A sheet cover hides the posts of a robot's rack. At its foot it stands off from each post, and needs a firm fixing point there.

The post is a 30 x 30 x 2 steel tube with its outer face flat. The cover is 2 mm thick, and its inner face is 12 mm from the post's. An M5 x 12 button screw comes through a 5.5 mm hole in the cover, on the post's middle line and 9 mm above its lower end. The tube has no hole at this point and should not get one, since the floor is near and dusty.

Shoes and trolleys hit the cover here; reckon with 270 N pushing straight in. The cover comes off for service, so the thread is used again and again. One robot has four such points, 200 a year.

The cover needs a spacer and a thread at the same spot, and one piece of round steel bar gives both. It is sawn 12 mm long to fill the gap, tapped M5 right through, and welded to the post's face, so the tube stays closed.

After the 2 mm cover the screw has 10 mm of thread, two diameters, and stops 2 mm short of the post. Steel threads that deep stand up to repeated service.

The boss is 12 mm in diameter. That leaves 3.5 mm of wall round the thread. Its edge is 3 mm above the end of the post and 9 mm inside the face's sides, so there is room for the weld all round.

A 270 N kick presses on π/4 x (12² - 5²) = 93 mm², which is 3 MPa. The cover's sheet will dent before the boss gives way.

The part in CadQuery (millimetres):

```python
"""Cover boss."""

import cadquery as cq

COVER_Y = 348
COVER_T = 2
POST = 30
POST_Y = 319
POST_FACE = POST_Y + POST / 2
BOSS_D, BOSS_L = 12, COVER_Y - COVER_T - POST_FACE  # under the cover's foot screws

bore = 5
outside = BOSS_D
width = BOSS_L

result = cq.Workplane("XY").circle(outside / 2).circle(bore / 2).extrude(width)
```
